The camera gimbal of a drone hangs on four soft mounts. We need the piece between mounts and gimbal.

- Datum: the gimbal's vertical pan axis.
- Above: four gel mounts of 10 mm diameter at x = ±25, y = ±13 mm. Each has an M3 thread, 5 mm deep, in its lower end.
- Below: the gimbal's flat top, 39 × 39 mm, with M3 threads 6 mm deep at x = ±12, y = ±12 mm.
- A 3 mm cable comes down on the axis, and must not rub as the gimbal sways.
- The gimbal weighs 95 g.
- Landing gear on either side leaves 90 mm in x.
- M3 × 6 screws are in stock.
- Quantity: 60 a year.

All eight fixing points lie in two parallel faces, so a flat plate does the job. It is laser-cut from 6061-T6 sheet, with no bends and no tooling.

With less than 1 N hanging on it, the screws set the thickness. An M3 × 6 screw through 2 mm reaches 4 mm into a mount's thread of 5 mm. Through 1 mm it would run to the very bottom of the thread.

The outline is 60 × 38 mm with 5 mm corners. In x it ends flush with the mounts, which thus bear on their full width there. The mounts' screw heads sit under the plate at x = ±25 mm, clear of the gimbal's edge at 19.5. The gimbal's own screws go in from above, between the mounts.

A 12 mm hole on the axis leaves 4.5 mm all round the cable. The eight screw holes are 3.4 mm wide.

The model, in OpenSCAD:

```openscad
// Gimbal plate.

$fn = 96;

GIMBAL_DAMPERS = [for (x = [-25, 25], y = [-13, 13]) [x, y]];
GIMBAL_PLATE = [60, 38, 2];
GIMBAL_SCREWS = [for (x = [-12, 12], y = [-12, 12]) [x, y]];
CLEAR = 3.4;  // clearance holes
corner_r = 5;
bore_r = 6;
eps = 0.01;

module rounded_rectangle(size, r) {
    offset(r) square([size[0] - 2 * r, size[1] - 2 * r], center = true);
}

// Holes through a plate that stands on z = 0
module drill(spots, d, depth) {
    for (p = spots)
        translate([p[0], p[1], -eps])
            cylinder(d = d, h = depth + 2 * eps);
}

difference() {
    linear_extrude(GIMBAL_PLATE[2])
        difference() {
            rounded_rectangle(GIMBAL_PLATE, corner_r);
            circle(bore_r);
        }
    drill(concat(GIMBAL_DAMPERS, GIMBAL_SCREWS), CLEAR, GIMBAL_PLATE[2]);
}
```
